A spring balancer hangs beside a robot's lower arm. This bracket holds its upper pivot out from the arm's head. Datum: the elbow's axis at the arm's machined outer face, with z outward and y up along the arm; mm.

- Arm: six M12 threads at radius 70, at −45, 0, 45, 135, 180 and 225°. The elbow's 110 mm bearing bore is open at the face and free for its first 10 mm.
- Inside that bore a lock nut, 80 across, comes within 4 mm of the face and the shaft's end within 2 mm.
- Pivot stud: 40 mm shank, 45 long, drawn in by a central M12 screw. Its axis is parallel to the elbow's at y 75, and its collar seats at z 161.
- Balancer: hangs from the stud and swings up to 12° either way. Its eye begins at z 166. Its lid, 256 across, lies 66 mm below the pivot (58 at its screw heads) and reaches in to z 61.
- Load: 15.4 kN at z 189, pulling down the arm within 12° of −y, at every lean of the arm.
- Damp hall, painted machine.
- 400 a year.

The pull acts 189 mm out from the arm, so the foot carries 15.4 × 0.189 = 2.9 kN m. Tilting about the flange's lower edge, that puts about 7 kN on each of the two upper screws, well below an M12's clamping force.

Ductile iron, sand-cast, lets a round flange of 168 mm run into a leaning post that rises to the pivot's height. Turning this from bar would waste most of it. The post is about 79 by 94 mm at its waist, where the bending stress is near 30 MPa. Its lean leaves about 12 mm to the balancer's lid.

A 3 mm spigot enters the elbow's bearing bore and centres the bracket, so the screws needn't locate it. A recess 86 mm across clears the lock nut and leaves about 5 mm in front of the shaft's end.

The stud's seat is 47 mm deep, with the M12 thread behind it in solid iron. Flange and pivot face are machined from opposite ends. The mould parts down the middle of the post, so the flange's outer face, which stays as cast, slopes 1° to either side to leave the sand. On that slope an M12 head would bear on one edge and stand 0.3 mm open at the other, so six spot faces, 20 mm across and 3 to 4 mm deep, give the heads square seats on 20 mm of flange. They are cut from the pivot's end. Beside the two upper screws the cutter passes the post by only 0.2 mm; where the casting is full it skims the flank, which does no harm.

CAD program (build123d, mm):

```python
"""Trunnion."""

import math
from collections import defaultdict
from functools import cache
from typing import NamedTuple
from build123d import *

STOCK = 4  # on cast faces that are machined
DRAFT = 2
LEAD_IN = 0.8
PLAY = 0.05
SPOT_STOCK = 3  # on the spot faces under screw heads
PITCH = {3: 0.5, 4: 0.7, 5: 0.8, 6: 1, 8: 1.25, 10: 1.5, 12: 1.75, 16: 2, 20: 2.5, 24: 3}
CLEAR = {3: 3.4, 4: 4.5, 5: 5.5, 6: 6.6, 8: 9, 10: 11, 12: 13.5, 16: 17.5, 20: 24, 24: 30}
BALANCER_BOSS_Y = 317
BALANCER_RISE = 75
FORK_FACE = 156
TRUNNION_D, TRUNNION_FLANGE = 168, 20  # carries the balancer; the flange's thickness is that under the screw heads
TRUNNION_DRAFT, TRUNNION_SPOT_D = 1, 20  # of the flange's outer face, and of its spot faces, whose cutter just passes the post
TRUNNION_ROWS = [(15, -30, 45, 38), (52, 60, BALANCER_RISE, 39.5), (165, BALANCER_RISE - 4, BALANCER_RISE, 37)]  # height, from, to, half width
EYE_BEARING = (40, 68, 38)
ELBOW_BEARING = (60, 110, 23.75)
STUD_SHANK = 45
X, Y, Z = Vector(1, 0, 0), Vector(0, 1, 0), Vector(0, 0, 1)


def polar(r, angle):
    return r * math.cos(math.radians(angle)), r * math.sin(math.radians(angle))


def along(at, way, x=None):
    """A place whose z points along way."""
    way = Vector(way).normalized()
    x = Vector(x) if x is not None else Y if abs(way.X) > 0.9 else X
    return Plane(Vector(at), x - way * x.dot(way), way).location


def upward(edges):
    face = Face(Wire(edges))
    return face if face.normal_at().Z > 0 else -face


def rounded(corners):
    """A polygon of (x, y, corner radius)."""
    points, turns = [Vector(x, y) for x, y, _ in corners], []
    for k, (point, (_, _, r)) in enumerate(zip(points, corners)):
        a, b = (points[k - 1] - point).normalized(), (points[(k + 1) % len(points)] - point).normalized()
        half = math.acos(max(-1, a.dot(b))) / 2
        turns.append((point + a * r / math.tan(half), point + (a + b).normalized() * (r / math.sin(half) - r), point + b * r / math.tan(half)) if r else (point, None, point))
    return joined(turns)


def belt(circles):
    """The outline drawn anticlockwise round circles (x, y, r); a negative r is a hollow."""
    normals = [math.degrees(math.atan2(b[1] - a[1], b[0] - a[0]) - math.acos((a[2] - b[2]) / math.dist(a[:2], b[:2]))) for a, b in zip(circles, circles[1:] + circles[:1])]
    turns = []
    for k, (x, y, r) in enumerate(circles):
        sweep = (normals[k] - normals[k - 1]) % 360 - 360 * (r < 0)
        turns.append([Vector(x, y) + Vector(polar(r, normals[k - 1] + sweep * f)) for f in (0, 0.5, 1)])
    return joined(turns)


def joined(turns):
    edges = []
    for k, (start, middle, end) in enumerate(turns):
        if middle is not None:
            edges.append(Edge.make_three_point_arc(start, middle, end))
        edges.append(Edge.make_line(end, turns[(k + 1) % len(turns)][0]))
    return upward(edges)


def boss(at, way, d, length, draft=DRAFT):
    """A round boss that is d across at its tip."""
    plane = Plane(along(at, way))
    return Solid.make_cone(d / 2 + length * math.tan(math.radians(draft)), d / 2, length, plane) if draft else Solid.make_cylinder(d / 2, length, plane)


def spun(corners):
    """A profile of (r, z) or (r, z, corner radius), turned about z."""
    return Solid.revolve(Plane.XZ * rounded([(*c, 0)[:3] for c in corners]), 360, Axis.Z)


class Cut(NamedTuple):
    """A machined feature: at is its mouth, way points into the metal."""
    kind: str  # face, seat, spigot, groove, sink, spot, drill, ream or tap
    at: Vector
    way: Vector
    d: float
    depth: float
    pitch: float = 0
    cored: float = 0  # the diameter that is there before

    @property
    def core_depth(self):
        return self.depth + 3 * self.pitch

    @property
    def countersunk(self):
        return self.kind == "seat" or self.kind == "ream" and self.d > 20


def faced(at, way, d, cored=0, stock=STOCK):
    return [Cut("face", Vector(at), way, d, stock, cored=cored)]


def seat(at, way, d, depth, cored=0):
    return [Cut("seat", Vector(at), way, d, depth, cored=cored)]


def drilled(places, way, d, depth):
    return [Cut("drill", Vector(at), way, d, depth) for at in places]


def tapped(places, way, d, depth, pitch=0):
    return [Cut("tap", Vector(at), way, d, depth, pitch or PITCH[d]) for at in places]


def at_z(points, z):
    return [(x, y, z) for x, y in points]


def machine(cuts):
    """Takes the features out of the part that is being built."""
    tools = defaultdict(list)
    for cut in cuts:
        r, core, deep = cut.d / 2, (cut.d - cut.pitch) / 2, cut.depth
        mouth = [(0, 0), (r + LEAD_IN, 0), (r, LEAD_IN)] if cut.countersunk else [(0, 0), (r, 0)]
        profile = {"face": [(0, -deep - 1), (r, -deep - 1), (r, 0), (0, 0)],
                   **dict.fromkeys(("seat", "sink", "spot"), [*mouth, (r, deep), (0, deep)]),
                   "spigot": [(r - LEAD_IN, 0), (cut.cored / 2, 0), (cut.cored / 2, deep), (r, deep), (r, LEAD_IN)],
                   "groove": [(cut.cored / 2, 0), (r, 0), (r, deep), (cut.cored / 2, deep)],
                   **dict.fromkeys(("drill", "ream"), [*mouth, (r, deep), (0, deep + 0.6 * r)]),
                   "tap": [*mouth, (r, deep), (core, deep), (core, cut.core_depth), (0, cut.core_depth + 0.6 * core)]}[cut.kind]
        tools[cut.kind, cut.d, cut.kind == "tap" or tuple(cut.way)].append(along(cut.at, cut.way) * spun(profile))
    for alike in tools.values():
        add(alike, mode=Mode.SUBTRACT, clean=False)


def stud_seat(at, way, d):
    return faced(at, way, d + 12) + seat(at, way, EYE_BEARING[0], STUD_SHANK + 2) + tapped([Vector(at) + way * (STUD_SHANK + 2)], way, 12, 24)


TRUNNION_SCREWS = [polar(70, a) for a in (-45, 0, 45, 135, 180, 225)]
TRUNNION_L = BALANCER_BOSS_Y - FORK_FACE
TRUNNION_MILLED = (faced((0, 0, -3), Z, TRUNNION_D + 8) + [Cut("spigot", Vector(0, 0, -3), Z, ELBOW_BEARING[1] - 2 * PLAY, 3, cored=TRUNNION_D + 8)]
                   + seat((0, 0, -3), Z, 86, 6) + stud_seat((0, BALANCER_RISE, TRUNNION_L), -Z, 84)
                   + [Cut("spot", Vector(x, y, TRUNNION_FLANGE + SPOT_STOCK + 1), -Z, TRUNNION_SPOT_D, SPOT_STOCK + 1) for x, y in TRUNNION_SCREWS])
TRUNNION_DRILLED = drilled(at_z(TRUNNION_SCREWS, 0), Z, CLEAR[12], TRUNNION_FLANGE + 1)


@cache
def trunnion_casting():
    rim, rise = TRUNNION_FLANGE + SPOT_STOCK, TRUNNION_D / 2 * math.tan(math.radians(TRUNNION_DRAFT))
    # the mould parts at x = 0, and the flange's outer face slopes from there to both sides
    roof = rounded([(-TRUNNION_D, -10, 0), (TRUNNION_D, -10, 0), (TRUNNION_D, rim - rise, 0), (0, rim + rise, 0), (-TRUNNION_D, rim - rise, 0)])
    with BuildPart() as casting:
        add(boss((0, 0, -3 - STOCK), Z, TRUNNION_D, 40, 0) & Plane.XZ.offset(-TRUNNION_D) * Solid.extrude(roof, (0, 0, 2 * TRUNNION_D)))
        loft([Pos(0, 0, z) * belt([(0, y0, r), (0, y1, r)]) for z, y0, y1, r in TRUNNION_ROWS], ruled=True)
    return casting.part


with BuildPart() as trunnion:
    add(trunnion_casting())
    machine(TRUNNION_MILLED + TRUNNION_DRILLED)

result = trunnion.part
```
